Three-blade propeller for a 3.5-inch quadcopter, turning clockwise seen from above. The disc may be 92 mm at most.

It sits on the motor's flat top, which is the datum. There a hub 8.4 mm across carries it, and the motor's rim, 18.9 mm across, lies 0.4 mm lower. A 1.5 mm shaft end stands 4.9 mm up on the axis and centres it. Two M2 x 8 screws, 5 mm apart, come from above; the motor has 2.4 mm of thread for them.

It has to lift 4.5 N at 37,000 rpm. It strikes branches and ground often, and should bend before it shatters. The maker cannot form blades thinner than 1 mm or edges finer than 0.5 mm. Thread-locking liquid will be kept away if the material needs it. 10,000 a year.

Blades that bend and survive call for a tough plastic. Polycarbonate does that, and 10,000 a year pays for the mould. It cracks under thread locker, so the screws go in dry.

The disc is 88.5 mm across. The blades are widest at a 16 mm radius, with a 10.2 mm chord, and their pitch angle falls from 32 degrees at the root to 17 at the tip. They taper from 1.7 to 1.05 mm, with a 0.5 mm trailing edge, both close to what the maker can form. Thinner blades would need less power.

Each blade weighs about 0.4 g with its centre at 22 mm. At 37,000 rpm it pulls with some 130 N on about 8 mm² at the root: 16 MPa. Lift and drag add roughly 20 MPa in bending, so the root sees over half of the plastic's strength. A sharp corner at the hub would about double that stress to some 70 MPa, more than the 60 or so that polycarbonate bears, and a strike could snap a blade off there. So each root flares into the hub all round, with a radius of about 0.8 mm. That leaves about 1.3 times the plain stress, some 47 MPa. The model draws the flare in straight steps, which the mould maker blends into one round.

The hub is 9.6 mm wide and 5.7 mm high, so the screws reach 2.3 mm into the motor. The bore narrows downward to 1.56 mm, where it centres on the shaft. That taper is also its draft. A flank that narrowed upward all the way would hold the lower mould half under the blades by up to 0.07 mm. So the hub narrows by 1 degree toward both ends: downward below 1.5 mm, to 9.55 mm at the foot, and upward above 4.4 mm. On the upright band between, the mould's parting line slants from each leading edge down to the next blade's trailing edge. The band has no draft, but it is only 2.9 mm high, is polished in the mould and shrinks off its wall by some 0.03 mm.

The model, in CadQuery:

```python
"""Propeller CW."""

import math
import cadquery as cq

M2_CLEAR = 2.2
DRAFT = 1
TIP_D = 1.5
PROP_SCREWS = 5
HUB_D, HUB_H, BLADES = 9.6, 5.7, 3
HUB_BAND = (1.5, 4.4)  # the hub's flank is upright between these heights, where the mould parts, and narrows toward both ends
BLADE_ROWS = [  # radius, chord, pitch angle, thickness, sweep, height of mid-chord
    (3.4, 5.2, 32, 1.7, 0, 2.9), (9, 8.4, 32, 1.5, 0.4, 3), (16, 10.2, 29, 1.3, 0.9, 3), (24, 9.3, 25, 1.2, 0.8, 2.8),
    (34, 7, 21, 1.1, 0.3, 2.4), (41, 5.3, 18, 1.05, -0.2, 2.1), (44.2, 4.2, 17, 1.05, -0.5, 2)]
ROOT_AT, ROOT_TILT = (0.1, 2.95), 34  # sweep and height of the root's middle
ROOT_ROWS = [(3, 7.5, 4), (4.3, 7.1, 4), (4.85, 6.8, 2.8), (5.2, 6.4, 1.9), (6.4, 5.4, 1.2)]  # radius, length and width of ovals that flare a root into the hub, like a radius of 0.8
BLADE_CAMBER, BLADE_LAND = 0.04, 0.5  # polycarbonate fills no blade under 1 mm and no finer trailing edge
AEROFOIL = [(-1, 0), (-0.8, 0.55), (-0.45, 0.88), (0, 1), (0.4, 1), (0.7, 0.9), (0.9, 0.55), (1, 0)]  # place on the chord, trailing edge first, and share of the thickness


def slope(height, angle=DRAFT):
    return abs(height) * math.tan(math.radians(angle))


def turned(profile):
    """A solid of revolution about z from (diameter, z) points."""
    return cq.Workplane("XZ").polyline([(d / 2, z) for d, z in profile]).close().revolve(360, (0, 0, 0), (0, 1, 0))


def pin(d, start, end, angle=0):
    """A round rod along z that narrows from start to end by its draft."""
    return turned([(0, start), (d, start), (d - 2 * slope(end - start, angle), end), (0, end)])


def camber_line(row, hand):
    """Points (y, z) from a blade's trailing to its leading edge, and its upright thickness at each. hand: 1 turns anticlockwise."""
    _, chord, pitch, thick, sweep, height = row
    cos, sin = math.cos(math.radians(pitch)), math.sin(math.radians(pitch))
    return [(hand * (sweep + place * chord / 2 * cos), height + place * chord / 2 * sin + BLADE_CAMBER * chord * (0.5 - place ** 2),
             BLADE_LAND + (thick / cos - BLADE_LAND) * fullness) for place, fullness in AEROFOIL]


def make_propeller(hand):
    sections = []
    for row in BLADE_ROWS:
        upper, lower = [[(y, z + way * thick / 2) for y, z, thick in camber_line(row, hand)] for way in (1, -1)]
        sections.append(
            cq.Workplane("YZ", origin=(row[0], 0, 0))
            .moveTo(*upper[0])
            .spline(upper[1:], includeCurrent=True)
            .threePointArc((upper[-1][0] + hand * BLADE_LAND / 3, (upper[-1][1] + lower[-1][1]) / 2), lower[-1])
            .spline(lower[-2::-1], includeCurrent=True)
            .close()
            .val()
        )
    ovals = [  # from inside the hub to inside the blade
        cq.Workplane("YZ", origin=(radius, hand * ROOT_AT[0], ROOT_AT[1]))
        .ellipse(length / 2, width / 2, rotation_angle=hand * ROOT_TILT)
        .val()
        for radius, length, width in ROOT_ROWS
    ]
    blade = cq.Workplane(obj=cq.Solid.makeLoft(sections)).union(cq.Workplane(obj=cq.Solid.makeLoft(ovals, True)))

    low, high = HUB_BAND
    propeller = turned([(0, 0), (HUB_D - 2 * slope(low), 0), (HUB_D, low), (HUB_D, high), (HUB_D - 2 * slope(HUB_H - high), HUB_H), (0, HUB_H)])
    for i in range(BLADES):
        propeller = propeller.union(blade.rotate((0, 0, 0), (0, 0, 1), i * 360 / BLADES))
    propeller = propeller.cut(pin(TIP_D + 0.18, HUB_H, 0, 0.6))  # 1.56 at the bell, where the shaft centres it
    for x in (-PROP_SCREWS / 2, PROP_SCREWS / 2):
        propeller = propeller.cut(pin(M2_CLEAR, HUB_H, 0, 0.6).translate((x, 0, 0)))
    return propeller


result = make_propeller(-1)
```
